For 1,500 strain wave gears a year we need the race that passes the push of the wave bearing's balls to the flexing toothed cup. It slips into the cup's 84 mm bore and may be 8 mm wide; the cup is sprung oval and flares as it flexes, by 0.56 mm a side at the ring's inner edge and 0.80 mm at its outer edge. Inside it run 23 balls of 5.5 mm on a 76 mm circle, with up to 450 N on one of them by estimate, while the oval travels round at up to 3,600 rpm in grease.

The flare matters most here. Over each half of the width the cup's bore leans by (0.80 − 0.56) / 2 = 0.12 mm, and a straight ring would bear on one edge and be twisted. The outside is therefore barrelled: 83.99 mm at the middle, falling 0.1 mm a side to the edges, so the cup rocks on it.

The ring must follow the oval with every turn, so it stays thin, with 1.2 mm of steel behind the groove. The groove is 0.6 mm deep with a radius of 2.86 mm, 0.52 of the ball.

Rolling contact decides the material: 100Cr6, turned and parted from tube, hardened, then ground round with its barrel. The cam gives it its oval in service. It slips into the cup by 0.01 mm and isn't fastened, so it can creep round.

CAD program (CadQuery, mm):

```python
"""Wave outer ring."""

from math import sqrt
import cadquery as cq

EDGE = 0.3  # broken edges
CLOSE_SLIP = 0.01  # comes off what is ground to centre the gear or to carry a track
CUP_BORE = 84
CAM_D = 68
CAM_Z = 37
COLLAR_Z = 45
WAVE_WIDTH = COLLAR_Z - CAM_Z
WAVE_BALL = 5.5
WAVE_GROOVE = 0.6
WAVE_CIRCLE = (CAM_D + CUP_BORE) / 2
WAVE_OUTER_LAND = WAVE_CIRCLE + WAVE_BALL - 2 * WAVE_GROOVE
WAVE_CROWN = 0.1  # the outer ring is barrelled, so that the flaring cup rocks on it and doesn't twist it
CONFORMITY = 0.52  # groove radius over ball diameter


def wave_groove(land_d):
    """Three (diameter, z) points of the ball groove in a wave bearing ring."""
    half = sqrt(WAVE_GROOVE * (2 * CONFORMITY * WAVE_BALL - WAVE_GROOVE))
    return [(land_d, -half), (land_d + (2 if land_d > WAVE_CIRCLE else -2) * WAVE_GROOVE, 0), (land_d, half)]


seat_d = CUP_BORE - CLOSE_SLIP
land_d = WAVE_OUTER_LAND
crown = WAVE_CROWN

edge, land, side = seat_d / 2 - crown, land_d / 2, WAVE_WIDTH / 2
groove = [(d / 2, z) for d, z in wave_groove(land_d)]
ring = (
    cq.Workplane("XZ")
    .moveTo(edge, -side)
    .threePointArc((seat_d / 2, 0), (edge, side))
    .lineTo(land, side)
    .lineTo(*groove[2])
    .threePointArc(groove[1], groove[0])
    .lineTo(land, -side)
    .close()
    .revolve(360, (0, 0), (0, 1))
    .faces("|Z")
    .edges(cq.selectors.RadiusNthSelector(-1))
    .chamfer(EDGE)
)

result = ring
```
